Each leg of a pallet stacker runs on two load rollers held in a tilting rocker. This part is the axle of one roller.

- The rocker has two 12 mm plates, with 75 mm between them and 20 mm reamed holes.
- The roller turns on two 6204 bearings, bore 20 mm, centred 27.5 mm each side of the middle.
- The leg's cheeks stand 100 mm apart, outside the rocker; nothing may touch them.
- Load: 2.9 kN on the roller, with shocks at floor joints.
- The axle must not turn or creep sideways, and must come out when a roller is replaced.
- Dry indoor floors with grit.
- 600 a year.

The bearings set the diameter, and strength is no issue. Half the load, 1.45 kN, acts 16 mm from the middle of a plate and bends a 20 mm pin with only 30 MPa.

Wear is the concern, because the bearings' inner rings slide on and can fret under shocks. So the pin is C45, turned with grinding stock, induction-hardened and ground to 19.97 mm. One-millimetre chamfers lead it through plates and bearings.

A head or circlip would need room that isn't there: the pin is 99 mm long, flush with the rocker, and has 0.5 mm to each cheek. Instead a 5 mm cross-hole, 6 mm from each end, lies in the middle of each plate. A spring pin through plate and axle stops both turning and creeping, and can be driven out again. The cheeks bar the axle's way out sideways, so the rocker is taken out of the leg before a roller is replaced. The holes are drilled before hardening.

The model, in OpenSCAD:

```openscad
// Roller pin. Origin at one end, on the axis; the roller's middle is at z = 49.5.

$fn = 96;

ROCKER_T = 12;
ROCKER_Y = 37.5;
SPRING_PIN = [5, 36];
PIN_D = 19.97;

length = 2 * (ROCKER_Y + ROCKER_T);
locked_at = [ROCKER_T / 2, 2 * ROCKER_Y + 1.5 * ROCKER_T];

r = PIN_D / 2;

// Revolves (radius, z) points about Z.
module turn(profile) {
    rotate_extrude() polygon(profile);
}

// Holes along Y, right through, at (x, z).
module cross_holes(points, d) {
    for (p = points)
        translate([p[0], 0, p[1]])
            rotate([90, 0, 0])
                cylinder(d = d, h = 200, center = true);
}

difference() {
    turn([[0, 0], [r - 1, 0], [r, 1], [r, length - 1], [r - 1, length], [0, length]]);
    cross_holes([for (z = locked_at) [0, z]], SPRING_PIN[0]);
}
```
